- A dark, glossy sensor eye on the front of a display figure's foot, which is shaped like a window-cleaning robot. It is only for looks.
- Seat in the foot's upright front wall, from the outer face inward: a recess of Ø24.5 mm, 1.5 mm deep, then a Ø18.5 mm hole through the rest of the 3 mm wall.
- Behind the wall there are at least 5 mm of free room.
- It should stand out slightly and have no sharp edge, since shoes and hands brush past.
- It is fitted from the front and stays in for good.
- Two a year, indoors.

The eye should look like glass, with depth, which paint on a printed wall would not give. Dark acrylic does, and a stepped round piece is quickly turned from rod at two a year.

The face is Ø24 mm and 3 mm thick. Half of that sits in the 1.5 mm recess, so 1.5 mm stands out, and a 1.5 mm round takes the whole exposed edge away.

Behind it a Ø18 mm peg, 4 mm long, centres the lens and passes through the remaining 1.5 mm of wall. Both diameters are 0.5 mm smaller than their seats, which allows for paint and leaves room for glue. The ring that bears on the recess round the hole, 2.75 mm wide, is the main glue face. A small chamfer leads the peg in.

The part in build123d (millimetres):

```python
"""Foot lens."""

from build123d import *

LEAD_IN = 0.5
LENS_D = 24
LENS_PEG_D = 18


def section(points, rounds=()):
    """A half section for turning about z, from (r, z) corners; rounds are (r, z, radius)."""
    with BuildSketch(Plane.XZ) as half:
        with BuildLine():
            Polyline(*points, close=True)
        make_face()
        for r, z, radius in rounds:
            fillet(half.vertices().sort_by_distance((r, z, 0))[0], radius)
    return half.sketch


r, peg = LENS_D / 2, LENS_PEG_D / 2
with BuildPart() as lens:
    revolve(section([(0, -4), (peg - LEAD_IN, -4), (peg, LEAD_IN - 4), (peg, 0), (r, 0), (r, 3), (0, 3)], [(r, 3, 1.5)]), Axis.Z)

result = lens.part
```
